- Intermediate reduction in a three-stage toy gearbox, turning freely on a fixed 1 mm steel pin. Stations in mm along the pin, from the front seat's face.
- Seats: 0 and 3.7.
- Driven by: PA6 pinion, 9 teeth, module 0.3, shift +0.45, addendum 0.95, stations 0 to 2.5, centre distance 6.45.
- Drives: PA6 wheel, 34 teeth, module 0.3, shift −0.45, stations 1.9 to 3.4, centre distance 6.45.
- Both meshes: 20 degree pressure angle, about 3.8:1.
- Passing close by: an output wheel of 5.82 tip radius, its axis 8 away, from station 3.8 on; it can shift 0.2 forwards.
- 4,200 rpm both ways. 0.9 mN m at motor stall, 2.1 in a knock from outside.
- Greased once for life. 200,000 a year.

One moulding has to be the wheel of one mesh and the pinion of the next. The centre distances give 34 and 9 teeth. Both neighbours are PA6, so this gear is acetal, and injection moulding keeps its two toothings concentric.

The wheel is 1.5 mm wide and ends 0.3 mm before the next wheel begins. The pinion's teeth run on to 3.5 mm overall length, which leaves 0.2 mm end play between the seats.

The wheel has −0.45 profile shift and the pinion +0.45, to suit their mates and limit undercut on 9 teeth. Wheel teeth are thinned by 0.06 mm for backlash. A knock puts 2.1 / 1.35 = 1.6 N on the pinion's teeth.

End play can bring the pinion level with the output wheel. Its tip radius is 1.77 mm, so 8 − 5.82 − 1.77 leaves 0.4 mm. The bore is 1.06 mm.

The part in FreeCAD (millimetres):

```python
"""First gear. z = 0 is the wheel's front face, at station 0.1 with the end play shared equally; stations count towards -z."""

import math
import FreeCAD as App
import Part
from FreeCAD import Vector

fine_lead_in = 0.15
pressure_angle, shift, backlash = 20, 0.45, 0.06
pinion_addendum = 0.95
stages = ((9, 34), (9, 34), (9, 28))  # pinion and wheel, from the motor on
modules = (0.3, 0.3, 0.4)
wheel_z = (-7.4, -9.2, -11.1)
wheel_w = (1.5, 1.5, 2.4)
pinion_end = (-10.9, -13.6)
pin_d = 1
pin_play = 0.06


def polar(radius, angle):
    return Vector(radius * math.cos(math.radians(angle)), radius * math.sin(math.radians(angle)), 0)


def spline(points):
    curve = Part.BSplineCurve()
    curve.interpolate(points)
    return curve.toShape()


def bore(d, mouth, floor, edge):
    """The room of a cored hole, with its lead-in."""
    way = math.copysign(edge, floor - mouth)
    corners = [(0, mouth), (d / 2 + edge, mouth), (d / 2, mouth + way), (d / 2, floor), (0, floor), (0, mouth)]
    profile = Part.Face(Part.makePolygon([Vector(r, 0, z) for r, z in corners]))
    return profile.revolve(Vector(0, 0, 0), Vector(0, 0, 1), 360)


def tip_radius(module, teeth, profile_shift, addendum):
    return module * (teeth / 2 + profile_shift + addendum)


def gear_outline(module, teeth, profile_shift, addendum, thinning):
    pitch_r = module * teeth / 2
    base_r = pitch_r * math.cos(math.radians(pressure_angle))
    root_r, tip_r = pitch_r + module * (profile_shift - 1.25), tip_radius(module, teeth, profile_shift, addendum)
    thickness = module * (math.pi / 2 + 2 * profile_shift * math.tan(math.radians(pressure_angle))) - thinning

    def involute(radius):
        angle = math.acos(min(base_r / radius, 1))
        return math.tan(angle) - angle

    def half_tooth(radius):
        return math.degrees(thickness / 2 / pitch_r + involute(pitch_r) - involute(radius))

    flank = [base_r + (tip_r - base_r) * (k / 5) ** 2 for k in range(6)]
    pitch = 360 / teeth
    edges = []
    for middle in (pitch * k for k in range(teeth)):
        rising = [polar(r, middle - half_tooth(r)) for r in flank]
        falling = [polar(r, middle + half_tooth(r)) for r in flank]
        next_base = polar(base_r, middle + pitch - half_tooth(base_r))
        edges += [
            spline(rising),
            Part.Arc(rising[-1], polar(tip_r, middle), falling[-1]).toShape(),
            spline(falling),
            Part.Arc(falling[0], polar(root_r, middle + pitch / 2), next_base).toShape(),
        ]
    return Part.Face(Part.Wire(edges))


def pinion_outline(stage):
    return gear_outline(modules[stage], stages[stage][0], shift, pinion_addendum, 0)


def wheel_outline(stage):
    return gear_outline(modules[stage], stages[stage][1], -shift, 1, backlash)


stage = 0

length = wheel_z[stage] - pinion_end[stage]
wheel = wheel_outline(stage).extrude(Vector(0, 0, -wheel_w[stage]))
pinion = pinion_outline(stage + 1).extrude(Vector(0, 0, -length))
gear = wheel.fuse(pinion).removeSplitter()
gear = gear.cut(bore(pin_d + pin_play, 0, -length, fine_lead_in))

result = gear
Part.show(result)
```
